For the single-acting lift cylinder of a pallet truck we need the piston, 150 a year. Oil pushes it up from below at 160 bar at most; the space above is vented.

The bore is 63. From the cylinder's base to the barrel's mouth there are 224, which must hold the piston, 100 of stroke and the skirt of the gland, which needs at least 45. At the bottom of its stroke the piston rests on the flat base, where the oil enters through an 8 mm hole in the middle.

The rod is 40 across. Below its shoulder it has a 30 spigot, 6 long, then an M20 thread that ends 30 below the shoulder.

The seal is a stock u-cup, 63 × 53 × 7.4. The guide is bronze-filled tape, 63 × 60 × 9.7. Metal must never touch the bore.

At 160 bar the oil pushes with 50 kN. The rod's shoulder takes this on the piston's flat top, about 50,000 / 440 mm² = 114 MPa, so the M20 thread only holds the two together. The socket for the spigot centres the rod.

I turn the piston from ductile iron bar, with socket, thread and both grooves in one chucking, so that rod and guide share an axis. It is 62.6 across: 0.2 all round keeps iron off the bore, and only tape and seal touch it.

The seal's groove, 8 wide, lies near the oil. The tape's groove, 10 wide, is 22 further up. The length of 60 holds the socket and thread with a solid floor below them, and leaves 64 for the gland.

A recess, 40 across and 2 deep, in the underside lets the oil spread when the piston rests on the base.

The model, in OpenSCAD:

```openscad
// Piston.

$fn = 96;
eps = 0.01;

BORE = 63;
ROD_D = 40;
PISTON_H = 60;
PISTON_SEAL = [53, 8, 8];    // root diameter, z, width
PISTON_RING = [60, 38, 10];
PISTON_D = BORE - 0.4;
ROD_THREAD = 20;
ROD_TL = 30;
ROD_SPIGOT = [30, 6];        // diameter, length
PITCH = 2.5;
PISTON_THREAD = PISTON_H - ROD_TL - 4;  // where its thread ends

r = PISTON_D / 2;
socket = ROD_SPIGOT[0] / 2;
floor_z = PISTON_H - ROD_SPIGOT[1] - 1;

// Half section (radius, z) of the piston.
module profile() {
    difference() {
        polygon([
            [0, 2], [ROD_D / 2, 2], [ROD_D / 2, 0],
            [r - 1, 0], [r, 1],
            [r, PISTON_H - 1], [r - 1, PISTON_H],
            [socket + 0.5, PISTON_H], [socket, PISTON_H - 0.5],
            [socket, floor_z], [0, floor_z]
        ]);
        for (groove = [PISTON_SEAL, PISTON_RING])
            translate([groove[0] / 2, groove[1]])
                square([r - groove[0] / 2 + 1, groove[2]]);
    }
}

// Blind tapped hole down from the origin: thread depth long, the core drilled three pitches deeper.
module tapped(d, depth, pitch) {
    translate([0, 0, -depth])
        cylinder(d = d, h = depth + eps);
    translate([0, 0, -depth - 3 * pitch])
        cylinder(d = d - pitch, h = 3 * pitch + eps);
}

difference() {
    rotate_extrude() profile();
    translate([0, 0, floor_z])
        tapped(ROD_THREAD, floor_z - PISTON_THREAD, PITCH);
}
```
